Outer band of a brushless drone motor whose outside turns. It holds 28 magnets and closes the magnetic path behind them.

All heights are measured down from the shoulder of the aluminium bell that carries it:
- Bell: spigot 61.48 mm across, 2.5 mm long; shoulder 64 mm outside.
- Magnet ring: 61.35 mm outside, 11 mm high, from 5 to 16 mm down. It is glued in and must come to the right height without a gauge.
- Stator inside: 57 mm across.
- Fixed motor base: its top lies 19.5 mm down and must not be touched.
- Torque to the bell: 1.3 N m at peak; speed up to 4,500 rpm.
- Rain falls through the bell's openings.
- 400 a year.

The band has to conduct magnetic flux from each magnet to the next, which rules out aluminium and most stainless steels. Mild steel S235 does it cheaply, and paint keeps the rust off wherever no glue covers the steel.

It is turned, bored and parted from tube in one chucking, so bore and lip run true to each other. The outside matches the bell at 64 mm. The bore is 61.4 mm, which leaves a 1.3 mm wall. At its lower end a lip of 60 mm bore, 1.5 mm high, gives the magnets a seat at the right height and still clears the stator by 1.5 mm. The band ends 17.5 mm down, 2 mm above the base.

On the spigot it is 0.08 mm tight. If the spigot did not give at all, that would put about 270 N/mm² into the steel, past its yield of 235. Even then the band would still grip: the fit stretches it by 0.13% and it yields at 0.11%, so it would stay only about 0.01 mm wider. The aluminium gives too and takes up part of the stretch, but the fit should not be made tighter. Retaining compound helps carry the torque, which is only about 42 N at that radius.

CAD program (CadQuery, mm):

```python
"""Flux ring. Steel band, pressed on the bell with retaining compound; the magnets stand on its lip.
Z points up, and the bell's shoulder lies at z = 38.5."""

import cadquery as cq

POD_D = 64
FLUX_ID = 61.4
FLUX_Z = 21
FLUX_TOP = 38.5
FLUX_LIP = 60
MAGNET_Z = 22.5

FLUX_BORE = [(FLUX_ID / 2 + 0.3, FLUX_TOP), (FLUX_ID / 2, FLUX_TOP - 0.3), (FLUX_ID / 2, MAGNET_Z), (FLUX_LIP / 2, MAGNET_Z), (FLUX_LIP / 2, FLUX_Z)]

band = (
    cq.Workplane("XZ")
    .polyline([(POD_D / 2, FLUX_Z), (POD_D / 2, FLUX_TOP), *FLUX_BORE])
    .close()
    .revolve(360, (0, 0, 0), (0, 1, 0))
)

result = band
```
